- The link between shoulder and elbow of a six-axis welding robot.
- The joint axes are parallel, 800 mm apart. Both reducer outputs face the same side of the link and lie in one plane.
- Shoulder output: 140 mm across, ten M10 threads on a 108 mm circle. Elbow output: 118 mm, nine M10 on 78 mm. An O-ring in each output seals against the link.
- Torque: 1,960 N m peak at the shoulder, 1,000 at the elbow. The forearm hangs to one side and adds about 80 N m of twist.
- A 22 mm welding lead runs from shoulder to elbow, shielded from spatter. It arrives and leaves on the reducers' side.
- A 20 mm cable loom is held at two places along the back, each by two M5 screws 36 mm apart.
- Each reducer is greased through two M8 ports in the link, inside its O-ring.
- With the link upright and the forearm level, a 4 mm pin hole at each joint stands beside one in the neighbour. A gauge block laid against both pins sets the joint's zero.
- Every kilogram loads the shoulder, which has no torque to spare.
- 30 a year.

Low weight, resistance to twist and a shielded lead all point to a closed hollow beam. I cast it in A356 in sand, with a core. At this volume a pattern is affordable, while milling from solid would waste most of a block and could not close the box.

At mid-length the beam measures 91 × 66 mm with walls of 7 mm. Under peak torque it carries about 1,480 N m there, and 1,480,000 / 39,000 mm³ = 38 MPa, the rounded corners and the window counted. The lead passes through two ports of 90 × 38 mm, placed near the neutral line, where they cost little strength. A window of 80 × 38 mm between them lets fingers guide it.

At each end a milled recess 4 mm deep centres the link on its output. The screws pass through floors of 26 and 22 mm from round pockets on the far side. Cast pads on the back take the loom's screws. Outside faces have at least 1.2° of draft.

The part in CadQuery (millimetres):

```python
"""Upper arm."""

import math
import cadquery as cq

UPPER_ARM = 800
REDUCERS = {"J2": {"output": 140, "driven": (108, 10, 10)},
            "J3": {"output": 118, "driven": (78, 9, 10)}}
PITCH = {3: 0.5, 4: 0.7, 5: 0.8, 6: 1, 8: 1.25, 10: 1.5, 12: 1.75, 16: 2, 20: 2.5, 24: 3}
CLEARANCE = {3: 3.4, 4: 4.5, 5: 5.5, 6: 6.6, 8: 9, 10: 11, 12: 13.5, 16: 17.5}
DRAFT = 1.2


def drill(p, places, d, depth, tap=0, above=0, point=0.182):
    """Blind holes down from each place. tap: the thread's depth; above: how far a rough face may stand over the place; point: the cone's height, in diameters."""
    core = round(d - PITCH[d], 1) if tap else d
    steps = [(0, above), (d / 2, above)]
    if tap:
        steps += [(d / 2, -tap), (core / 2, -tap)]
    steps += [(core / 2, -depth), (0, -depth - core * point)]
    bit = cq.Workplane("XZ").polyline(steps).close().revolve(360, (0, 0, 0), (0, 1, 0)).val()
    return p.cut(places.eachpoint(lambda loc: bit.moved(loc), True))


def tapped(p, places, d, depth, above=0):
    """Blind threads, drilled three pitches deeper."""
    return drill(p, places, d, depth + math.ceil(3 * PITCH[d]), tap=depth, above=above)


def section(x, y0, y1, z0, z1, n, mid, slope):
    """The outline across X at x: y0 to y1 wide at height mid, z0 to z1 high. n: 2 an ellipse, 6 nearly square, (above, below). Both halves lean in from mid by slope."""
    y, half, edges = (y0 + y1) / 2, (y1 - y0) / 2, []
    for high, power in zip((z1 - mid, z0 - mid), n):
        lean = min(slope * abs(high), 0.6 * half)
        turns = [k * math.pi / 400 for k in range(401)]
        rise = [abs(math.sin(t)) ** (2 / power) if 0 < k < 400 else 0 for k, t in enumerate(turns)]
        fine = [cq.Vector(x, y + (half - lean * r) * math.copysign(abs(math.cos(t)) ** (2 / power), math.cos(t)), mid + high * r) for t, r in zip(turns, rise)]
        run = [0]
        for a, b in zip(fine, fine[1:]):
            run.append(run[-1] + (b - a).Length)
        points = [fine[0]]
        for k in range(1, 12):
            s = run[-1] * k / 12
            i = sum(r <= s for r in run) - 1
            points.append(fine[i] + (fine[i + 1] - fine[i]) * ((s - run[i]) / (run[i + 1] - run[i])))
        points.append(fine[-1])
        ways = [cq.Vector(0, -lean, way * high).normalized() * (run[-1] / 12) for way in (1, -1)]
        edges.append(cq.Edge.makeSpline(points, tangents=ways, parameters=list(range(13)), scale=False))
    return cq.Wire.assembleEdges(edges)


def rounded(s, depth, how):
    """Rows that close the end s over depth: a "dome", or a barrel about "z"."""
    x, y0, y1, z0, z1, n, mid = s
    y, out = (y0 + y1) / 2, []
    for f in (0.12, 0.2, 0.3, 0.4, 0.5, 0.6, 0.7, 0.8, 0.87, 0.93, 0.97, 0.99, 1):
        fz = f if how == "dome" else 1 - (1 - f) ** 4 * 1.3
        out.append((x + depth * (1 - math.sqrt(1 - f * f)), y + (y0 - y) * f, y + (y1 - y) * f, mid + (z0 - mid) * fz, mid + (z1 - mid) * fz, n, mid))
    return out


def even(rows):
    """Rows at even steps, on curves that pass through the given ones and never overshoot them."""
    flat = [(*r[:5], *r[5], r[6]) for r in rows]
    steps = [math.hypot(b[0] - a[0], max(abs(v - u) for u, v in zip(a[1:5], b[1:5]))) for a, b in zip(flat, flat[1:])]
    rates = [[(v - u) / h for u, v in zip(a, b)] for a, b, h in zip(flat, flat[1:], steps)]
    slopes = [rates[0], *([2 * p * q / (p + q) if p * q > 0 else 0 for p, q in zip(a, b)] for a, b in zip(rates, rates[1:])), rates[-1]]
    out, count = [], min(max(round(sum(steps) / 15), 20), 44)
    for i in range(count):
        s, k = i * sum(steps) / (count - 1), 0
        while k < len(steps) - 1 and s > steps[k]:
            s, k = s - steps[k], k + 1
        t, h = s / steps[k], steps[k]
        r = [(1 + 2 * t) * (1 - t) ** 2 * a + t * (1 - t) ** 2 * h * p + t * t * (3 - 2 * t) * b + t * t * (t - 1) * h * q for a, b, p, q in zip(flat[k], flat[k + 1], slopes[k], slopes[k + 1])]
        out.append((*r[:5], (r[5], r[6]), r[7]))
    return out


def body(rows, mid, start, end):
    """A smooth solid along X through rows (x, y0, y1, z0, z1, n), parted at z = mid. start, end: (depth, "dome" or "z") closes that end."""
    rows = [(*r, mid) for r in rows]
    rows = rounded(rows[0], *start) + rows[1:-1] + rounded(rows[-1], -end[0], end[1])[::-1]
    rows = even(rows)
    near = [(rows[max(k - 1, 0)], rows[min(k + 1, len(rows) - 1)]) for k in range(len(rows))]
    steep = [min(math.hypot(1, max(abs(b[1] - a[1]), abs(b[2] - a[2])) / (b[0] - a[0])), 4) for a, b in near]
    return cq.Workplane(obj=cq.Solid.makeLoft([section(*r, math.tan(math.radians(1.5)) * s) for r, s in zip(rows, steep)]))


ZERO_D = 4
ZERO_DEPTH = 6

UPPER_MID, HUB_POCKET = 36, {"J2": (134, 30), "J3": (98, 26)}  # the parting; diameter and floor of each hub's screw pocket
UPPER_ROWS = [(-94, -94, 94, 3, 78, (3.2, 5)), (40, -80, 104, 3, 77, (3.2, 5)), (85, -32, 111, 3, 75, (3.2, 4.5)), (140, 7, 116, 3, 72, (3.2, 4)), (240, 29, 124, 3, 70, (3.2, 4)), (400, 40, 131, 3, 69, (3.4, 4)),
              (560, 30, 123, 3, 69, (3.8, 4)), (660, 6, 111, 3, 69, (4.5, 4)), (735, -36, 96, 3, 69, (5, 4.5)), (775, -66, 82, 3, 69, (5, 5)), (UPPER_ARM + 73, -73, 73, 3, 69, (5, 5))]
UPPER_ROOM = [(76, -22, 100, 11, 66, (3, 4)), (105, -2, 105, 10, 66, (3, 4)), (140, 16, 109, 10, 65, (3, 3.8)), (240, 36, 117, 10, 63, (3.2, 3.8)), (400, 47, 124, 10, 62, (3.3, 3.8)), (560, 37, 116, 10, 62, (3.6, 3.8)),
              (660, 15, 103, 10, 62, (3.8, 3.8)), (744, -10, 92, 10, 62, (3.8, 3.8))]
UPPER_CLAMPS = [(x, y) for x in (0, UPPER_ARM) for y in (-12, 12)]  # hold the casting on the machine, and are then the reducers' grease ports
UPPER_PORTS = [(195, 71, 8), (640, 63, -12)]  # the welding lead goes in and comes out
UPPER_WINDOW = (410, 85)
LOOM_PADS = [(248, 131, 4), (734, 104, -14)]
LOOM_SCREWS = [(0, y) for y in (-18, 18)]
UPPER_BOSSES = [(205, 134, 4), (669, 0, 158)]  # threads for cable clips, closed by their screws
CAP_SEAT = {"J2": 68, "J3": 63}


def on_parting(x, y, turn):
    """A workplane on the parting, whose y looks out of the arm's side."""
    return cq.Workplane("XY", origin=(x, y, UPPER_MID)).transformed(rotate=(0, 0, turn))


def upper_arm_blank():
    p = body(UPPER_ROWS, UPPER_MID, (94, "z"), (73, "z"))
    for x, d in ((0, 166), (UPPER_ARM, 134)):
        p = p.union(cq.Workplane(obj=cq.Solid.makeCone(d / 2, d / 2 + 1, UPPER_MID - 5, cq.Vector(x, 0, -3))))
    for x in (0, UPPER_ARM):
        core = cq.Workplane(obj=cq.Solid.makeCone(24, 22, 14, cq.Vector(x, 0, -4)))
        p = p.cut(core.faces(">Z").edges().fillet(3))
    frame = cq.Sketch().rect(142, 64).vertices().fillet(10)
    p = p.union(
        cq.Workplane("XY", origin=(UPPER_WINDOW[0] + 13, UPPER_WINDOW[1], 18))
        .workplane(invert=True)
        .placeSketch(frame)
        .extrude(20, taper=DRAFT)
    )
    for pad in LOOM_PADS:
        p = p.union(on_parting(*pad).center(0, -10).rect(24, 20).extrude(24, both=True, taper=DRAFT))
    lug = cq.Sketch().rect(20, 22).vertices().fillet(3)
    for boss in UPPER_BOSSES:
        p = p.union(on_parting(*boss).center(0, -11).placeSketch(lug).extrude(11, both=True, taper=DRAFT))
    return p


def upper_arm_room():
    p = body(UPPER_ROOM, UPPER_MID, (20, "dome"), (30, "dome"))
    for x, y, turn in UPPER_PORTS:
        port = cq.Workplane("XY").rect(90, 38).extrude(60).edges("|Z").fillet(18)
        p = p.union(port.rotate((0, 0, 0), (0, 0, 1), turn).translate((x, y, -35)))
    window = cq.Workplane("XY").rect(80, 38).extrude(60).edges("|Z").fillet(10)
    return p.union(window.translate((*UPPER_WINDOW, -35)))


def make_upper_arm():
    """z = 0 is the inner face; x runs from shoulder to elbow."""
    p = upper_arm_blank().cut(upper_arm_room())
    p = p.cut(cq.Workplane("XY", origin=(0, 0, 10)).pushPoints(UPPER_CLAMPS).circle(4).extrude(24))
    p = p.cut(cq.Workplane("XY").box(UPPER_ARM + 200, 250, 6, centered=False).translate((-110, -110, -6)))
    for name, x in (("J2", 0), ("J3", UPPER_ARM)):
        r, (d, floor), seat = REDUCERS[name], HUB_POCKET[name], CAP_SEAT[name]
        p = p.cut(cq.Workplane("XY", origin=(x, 0, 0)).circle((r["output"] + 0.04) / 2).extrude(4))
        p = p.cut(cq.Workplane("XY", origin=(x, 0, seat)).circle((d + 18) / 2).extrude(14))
        p = p.cut(cq.Workplane("XY", origin=(x, 0, floor)).circle(d / 2).extrude(seat - floor))
        ring, count, screw = r["driven"]
        p = p.cut(
            cq.Workplane("XY", origin=(x, 0, 4))
            .polarArray(ring / 2, 180 / count, 360, count)
            .circle(CLEARANCE[screw] / 2)
            .extrude(floor - 4)
        )
        p = tapped(p, cq.Workplane("XY", origin=(x, 0, seat)).polarArray((d + 9) / 2, 60, 360, 3), 4, 8)
    p = p.cut(cq.Workplane("XY", origin=(*UPPER_WINDOW, 0)).rarray(96, 44, 2, 2).circle(2).extrude(15))
    for pad in LOOM_PADS:
        p = tapped(p, on_parting(*pad).transformed(rotate=(-90, 0, 0)).pushPoints(LOOM_SCREWS), 5, 11.5, above=0.5)
    for boss in UPPER_BOSSES:
        p = p.cut(on_parting(*boss).transformed(rotate=(-90, 0, 0)).workplane(offset=0.5).circle(3).extrude(-21.5))
    for plane, origin in (("XZ", (0, -94, 30)), ("YZ", (UPPER_ARM + 73, 0, 30))):
        p = drill(p, cq.Workplane(plane, origin=origin).pushPoints([(0, 0)]), ZERO_D, ZERO_DEPTH, above=1, point=0.29)
    return p


result = make_upper_arm()
```
